- Under each jaw plate of a gripper there is a slot in the fixed cover. This seal travels with the plate and keeps coolant and fine chips out of the slot.
- Groove in the plate's underside: a closed rectangle, middle line 54 x 18 mm with R2.5 corners, 3 mm wide and 1.7 mm deep.
- The polished stainless cover runs 0.3 mm below the plate.
- Slot: 43 x 14 mm. The plate moves 10 mm along it, 5 mm either way from its centre.
- Drag has to stay near 10 N, since it comes off the gripping force.
- Coolant jets from outside; grease inside.
- It must stay in its groove when the plate is lifted off.
- 1,200 a year.

An O-ring squeezed onto the cover would drag more as the gap varies. A lip that only bends presses lightly, so I mould a wiper loop in NBR.

The foot is 3.2 mm wide in the 3 mm groove and grips by itself, without glue. From its inner side a lip leans outward to an edge 0.25 mm wide. Coolant from outside then presses the lip onto the cover instead of lifting it.

The section is 2.3 mm high: 1.7 mm of groove, the 0.3 mm gap, and 0.3 mm by which the cover bends the lip. I expect about 10 N of drag from this, to be measured.

The lip's edge runs outside the middle line, so even at the ends of travel it stays more than 1 mm beyond the slot. The mould parts at the seal's back, so no flash forms on the lip.

The model, in build123d:

```python
"""Jaw seal. A wiper loop: its foot grips in the groove, and its lip leans outward, so that coolant presses it onto the cover"""

from build123d import *

PLATE_GAP = 0.3
LOOP_L = 54
LOOP_W = 18
LOOP_R = 2.5
LOOP_GROOVE_DEPTH = 1.7
SEAL_FOOT_W, SEAL_FOOT_H, SEAL_HEEL_H, SEAL_ROOT_W = 3.2, 0.85, 1.2, 1.4
SEAL_EDGE_W, SEAL_EDGE_AT, SEAL_TIP_AT, SEAL_TIP_H = 0.25, 1.0, 1.35, 0.75  # the lip's end, outward from the middle line
SEAL_H = LOOP_GROOVE_DEPTH + PLATE_GAP + 0.3  # the cover bends the lip up by 0.3


def loop_outline(out):
    """The middle line of the jaw seal's groove, moved outward by that much."""
    with BuildSketch() as sketch:
        RectangleRounded(LOOP_L + 2 * out, LOOP_W + 2 * out, LOOP_R + out)
    return sketch.sketch


foot = SEAL_FOOT_W / 2
with BuildPart() as seal:
    with BuildSketch(Plane.YZ.shift_origin((0, LOOP_W / 2, 0))):
        Polygon((-foot, 0), (-foot, -SEAL_HEEL_H), (SEAL_EDGE_AT - SEAL_EDGE_W, -SEAL_H), (SEAL_EDGE_AT, -SEAL_H), (SEAL_TIP_AT, SEAL_TIP_H - SEAL_H),
                (SEAL_ROOT_W - foot, -SEAL_FOOT_H), (foot, -SEAL_FOOT_H), (foot, 0), align=None)
    sweep(path=loop_outline(0).wire())

result = seal.part
```
